- Job: hold a radio node on top of a small robot, and let it go without tools when its cells are changed.
- Datum: the acrylic sheet below, under the holder's centre; x across the holder. The sheet is flat and must not be drilled.
- The node stands on a battery holder, 32 × 58 × 14.2 mm high and open underneath. Its end walls are 1.6 mm thick. Its lower long edges are rounded by 6 mm, its upper ones by 0.4 mm.
- Two AA cells, 14.3 × 50.3 mm and 15 mm apart, hang 0.95 mm below the holder.
- A circuit board, 32 mm wide, starts 2.4 mm above the holder's top.
- A nut, 11.1 mm across flats, is centred at (23.5, -28), with a corner pointing along x.
- Load: a 3 N sideways knock, 30 mm up.
- One a year, indoors.

With no drilling allowed, the clip is taped down and the holder snaps into it. One piece with thin springy arms suits nylon powder printing, and PA12 takes the bending.

The plate is 35.4 × 58 × 1 mm. Two windows, 8.4 × 50.6 mm, let the cells dip into it. The strips beside and between them take three tapes of 6 × 50 mm, 900 mm² in all. With 0.25 mm tape the cells clear the sheet by 0.3 mm. Corners of 4 mm radius pass the nut by about 0.4 mm.

Two stops fit inside the holder's end walls with 0.2 mm of play. Two arms, 20 mm wide and 1.2 mm thick, hook 1.2 mm over its top. Bending that far over about 13 mm strains them 1.5 × 1.2 × 1.2/13² = 1.3%.

Each barb has 0.3 mm of room below it for the print's scatter, a slope to let the holder in and a lip for a fingernail.

The knock sets the hooks' reach. Its 3 N lean the holder on one arm, which at 1700 MPa gives by 3 × 12.3³/(3 × 1700 × 2.88) = 0.38 mm. With the 0.2 mm of play beside the holder, the other hook keeps 1.2 - 0.38 - 0.2 = 0.62 mm, which is past the edge's rounding of 0.4 mm. A hook of 0.8 mm would keep only 0.22 mm, on the rounding, and could slip off.

CAD program (FreeCAD, mm):

```python
"""Holder clip. The holder's end walls stand on its plate, round two stops, and two arms hook over its top; z = 0 is the taped face."""

import FreeCAD as App
import Part
from FreeCAD import Vector

SIDES = (-1, 1)  # near, far
mote_width = 32
mote_length = 58
holder_h = 14.2
holder_wall = 1.6
holder_inside = mote_length - 2 * holder_wall
aa_pitch = 15
clip_t, clip_corner, clip_window, clip_stop, clip_play = 1, 4, (8.4, 50.6), (16, 1.9, 2), 0.2  # under the holder
clip_arm_t, clip_arm_width, clip_barb, clip_lead, clip_lip, barb_play = 1.2, 20, 1.2, 1.7, 0.7, 0.3
holder_tape = (6, 50, 0.25)  # three strips under the clip
clip_width = aa_pitch + clip_window[0] + 2 * holder_tape[0]


def rounded_plate(width, length, radius, x=0):
    """A plate of the clip's thickness with round corners, centred on (x, 0)."""
    box = Part.makeBox(width, length, clip_t, Vector(x - width / 2, -length / 2, 0))
    return box.makeFillet(radius, [e for e in box.Edges if e.BoundBox.ZLength > clip_t / 2])


inner, hook = mote_width / 2 + clip_play, clip_t + holder_h + barb_play
outer, tip, top = inner + clip_arm_t, mote_width / 2 - clip_barb, hook + 0.3 + clip_lead
root = [(outer, clip_t), (inner - 3, clip_t), (inner, clip_t + 1.5)]
barb = [(inner, hook), (tip, hook), (tip, top - clip_lead), (inner, top)]
lip = [(outer + clip_lip, top), (outer + clip_lip, top - 0.8), (outer, hook)]  # for a fingernail

clip = rounded_plate(clip_width, mote_length, clip_corner)
for side in SIDES:  # the cells dip into these windows
    clip = clip.cut(rounded_plate(*clip_window, 1, x=side * aa_pitch / 2))

stops = []
for end in SIDES:
    y = end * (holder_inside / 2 - clip_play - clip_stop[1] / 2)
    stop = Part.makeBox(*clip_stop, Vector(-clip_stop[0] / 2, y - clip_stop[1] / 2, clip_t))
    stop_top = [e for e in stop.Edges if e.CenterOfMass.z > clip_t + clip_stop[2] - 0.01]
    stops.append(stop.makeChamfer(0.5, stop_top))

points = [Vector(x, -clip_arm_width / 2, z) for x, z in root + barb + lip]
arm = Part.Face(Part.makePolygon(points + points[:1])).extrude(Vector(0, clip_arm_width, 0))
arms = [arm, arm.mirror(Vector(0, 0, 0), Vector(1, 0, 0))]

result = clip.multiFuse(stops + arms).removeSplitter()
Part.show(result)
```
